Wheel forks on a field robot have hollow legs of rectangular steel tube, 50 mm wide. Where the fixed 20 mm axle passes through a leg, something must carry the axle and stop its nut from crushing the tube.

- Measured from the wheel's middle, a spacer ring of 26 mm outside diameter ends at 64 mm, and the guard's bracket starts at 92 mm. The nut's clamp passes from one to the other.
- The leg's tube lies from 65 to 90 mm on a caster fork, and from 70 to 90 mm on a driven one. It is drilled to suit and the piece is welded into it.
- On the chain's side of a driven wheel, the chain cover sits on the piece from 67.5 to 69 mm, with a 25.3 mm seat.
- The axle is pushed through both legs after welding.
- Up to 5.4 kN across the axle at one leg.
- Mud and water. Eight a year.

A plain sleeve, 28 mm long, fills the gap from 64 to 92 mm, so the nut clamps steel on steel and never the tube's walls.

The outside is 24.9 mm, for a 25 mm hole. That lets it slide in for welding and leaves 12.5 mm of the 50 mm tube on either side. It also stays inside the 26 mm face of the spacer that bears on it.

The bore is 20.5 mm on a 20 mm axle. Welding pulls the two legs slightly out of line, and a close bore would then stop the axle; the nut's clamp can't close the play, but its friction keeps the axle from shifting in it. With a friction of 0.15 at both ends of the sleeve, 5.4 kN needs 18 kN of clamp. The sleeve's section of 157 mm2 yields at about 54 kN, which an M20 nut can exceed. So the nut is tightened with 100 N m more than it takes to run it on, which gives about 25 kN. Pressure from 5.4 kN on 20 x 28 mm is only 10 MPa.

It is turned from S355 bar, which welds well to the leg. The weld runs round the outer end only, where the sleeve stands 2 mm out of the leg, and is dressed below that end to clear the guard's bracket. A seam at the inner end would foul the spacer or the chain cover. All edges have a 0.4 mm chamfer, so the axle finds its way in.

CAD program (build123d, mm):

```python
"""Axle boss. z = 0 is its inner end, 64 mm from the wheel's middle."""

from build123d import *

AXLE_D = 20
BOSS_D = 25
BOSS_START = 64
BOSS_END = 92
SLEEVE_LEAD = 0.4
AXLE_HOLE = AXLE_D + 0.5


def outline(points, plane=Plane.XY, radius=0):
    with BuildSketch(plane) as sketch:
        with BuildLine():
            Polyline(*points, close=True)
        make_face()
        if radius:
            fillet(sketch.vertices(), radius)
    return sketch.sketch


def turned(profile, mode=Mode.ADD):
    """A half section (radius, z), revolved about z."""
    revolve(outline(profile, Plane.XZ), Axis.Z, mode=mode)


def sleeve(outer, bore, z0, z1, lead=0):
    r, b = outer / 2, bore / 2
    if lead:
        turned([(b + lead, z0), (r - lead, z0), (r, z0 + lead), (r, z1 - lead), (r - lead, z1), (b + lead, z1), (b, z1 - lead), (b, z0 + lead)])
    else:
        turned([(b, z0), (r, z0), (r, z1), (b, z1)])


with BuildPart() as part:
    sleeve(BOSS_D - 0.1, AXLE_HOLE, 0, BOSS_END - BOSS_START, SLEEVE_LEAD)

result = part.part
```
